This beam crosses a panel router's bed and carries three sliding vacuum pods, each 135 mm long and needing 890 mm of travel; 360 are made a year. With the middle of its underside as datum and x along it, M8 screws hold it on supports at x = ±385, y = ±33; the pods ride on a track 106 wide with its top at z = 50, hook into grooves 3 deep from z = 30 to 36, and open M14 x 1.5 valves at 110 pitch on the centre line; one hose enters below, at x = -60, 0 or 60 (M16 x 1.5), and plugs close the other two holes; stop pins in 18 mm sleeves pass at x = -510 and 480, y = -33, their cylinders hung below by M6 screws 24 to each side along x; a hand valve hangs by M6 screws at x = -600, y = ±33, and covers close the ends with M6 screws at y = ±33, z = 15. Half a 150 kg panel, 750 N, may rest on any one pod, under 60 kPa of vacuum.

Track, hook grooves and a vacuum duct all run the full length, so an extrusion gives them in one step. At 360 beams of 1.3 m, 468 m a year carries the cost of a die. The length follows from 3 x 135 + 890 mm, rounded up to 1300.

The duct, 40 x 34 mm, lies in the middle under the valves, with 8 mm of wall for their threads. On each side a solid web 26 mm wide is centred on y = ±33. Support screws, pin sleeves and end screws all go into these webs, so none of them opens the duct. An 18 mm sleeve leaves 4 mm on each side.

Two side chambers, 10 x 22 mm, save metal. With I = 1.0 x 10⁶ mm⁴, 750 N bends it by 0.10 mm at mid-span and 0.14 mm under an end pod.

The support screws are sunk 30 mm, so the pods slide over them.

The model, in CadQuery:

```python
"""Cross rail."""

import cadquery as cq


def grid(dx, dy, x=0, y=0):
    """The four corners of a rectangle about (x, y)."""
    return [(x + i * dx / 2, y + j * dy / 2) for i in (-1, 1) for j in (-1, 1)]


def row(pitch, count, x=0, y=0):
    """Points along the first axis, centred on (x, y)."""
    return [(x + pitch * (k - (count - 1) / 2), y) for k in range(count)]


PITCH = {6: 1}
TAP_DRILL = {6: 5}
CLEAR = {8: 9}
COUNTERBORE = {8: 15}
BED_W = 900
HOSE_LANES = (510, 450, 390)
TABLE_X = BED_W / 2
TABLE_SPAN = 770
CROSS_RAIL = (1300, 125, 50)
CROWN, HOOK_GROOVE = (106, 20), (3, 6)  # the raised track that the pods ride on, and the groove at its foot
RIB_GROOVES, RIB_GROOVE, SIDE_GROOVE_Z = (40, 92), (4, 3), 15  # the spans of the grooves between the crown's ribs
WEB_Y, DUCT, SIDE_VOID, SIDE_VOID_SPAN = 33, (40, 34), (10, 22), 102
RAIL_END_HOLES = row(2 * WEB_Y, 2, y=15)
PORTS, PORT_D, PORT_WALL = row(110, 11), 14, (CROSS_RAIL[2] - DUCT[1]) / 2  # M14 x 1.5
PIN_X = (-510, 480)
PIN_HOLE = 18
PIN_FLANGE_HOLES = row(48, 2)
HAND_VALVE_X = -600


def tapped(body, face, points, size, depth):
    """Blind threads; the tap drill runs on three pitches."""
    return (
        body.copyWorkplane(face)
        .pushPoints(points)
        .cboreHole(TAP_DRILL[size], size, depth, depth + 3 * PITCH[size])
    )


def cross_rail_section():
    (_, width, height), (crown, step), (hook_w, hook_h) = CROSS_RAIL, CROWN, HOOK_GROOVE
    return (
        cq.Sketch()
        .push([(0, (height - step) / 2)])
        .rect(width, height - step)
        .reset()
        .push([(0, height / 2)])
        .rect(crown, height)
        .rect(*DUCT, mode="s")
        .reset()
        .push(row(SIDE_VOID_SPAN, 2, y=(height - step) / 2))
        .rect(*SIDE_VOID, mode="s")
        .reset()
        .push(row(crown, 2, y=height - step + hook_h / 2))
        .rect(2 * hook_w, hook_h, mode="s")
        .reset()
        .push([spot for span in RIB_GROOVES for spot in row(span, 2, y=height)])
        .rect(RIB_GROOVE[0], 2 * RIB_GROOVE[1], mode="s")
        .reset()
        .push(row(width, 2, y=SIDE_GROOVE_Z))
        .rect(*RIB_GROOVE, mode="s")
        .reset()
        .clean()
    )


length, _, height = CROSS_RAIL
top = cq.Workplane("XY", origin=(0, 0, height))
under = cq.Workplane(cq.Plane((0, 0, 0), (1, 0, 0), (0, 0, -1)))  # its y points along -Y

part = (
    cq.Workplane("YZ", origin=(-length / 2, 0, 0))
    .placeSketch(cross_rail_section())
    .extrude(length)
)
part = (
    part.copyWorkplane(top)
    .pushPoints(grid(TABLE_SPAN, 2 * WEB_Y))
    .cboreHole(CLEAR[8], COUNTERBORE[8], height - 20, height)
    .pushPoints(PORTS)
    .hole(PORT_D, PORT_WALL)
    .pushPoints([(x, -WEB_Y) for x in PIN_X])
    .hole(PIN_HOLE, height)
)

flange_holes = [(x + u, WEB_Y + v) for x in PIN_X for u, v in PIN_FLANGE_HOLES]
valve_holes = [(HAND_VALVE_X, -WEB_Y), (HAND_VALVE_X, WEB_Y)]
part = tapped(part, under, flange_holes + valve_holes, 6, 12)
part = (
    part.copyWorkplane(under)
    .pushPoints([(x - TABLE_X, 0) for x in HOSE_LANES])
    .hole(16, PORT_WALL)  # M16 x 1.5
)

for way in (1, -1):
    end = cq.Workplane(cq.Plane((way * length / 2, 0, 0), (0, way, 0), (way, 0, 0)))
    part = tapped(part, end, RAIL_END_HOLES, 6, 16)

result = part
```
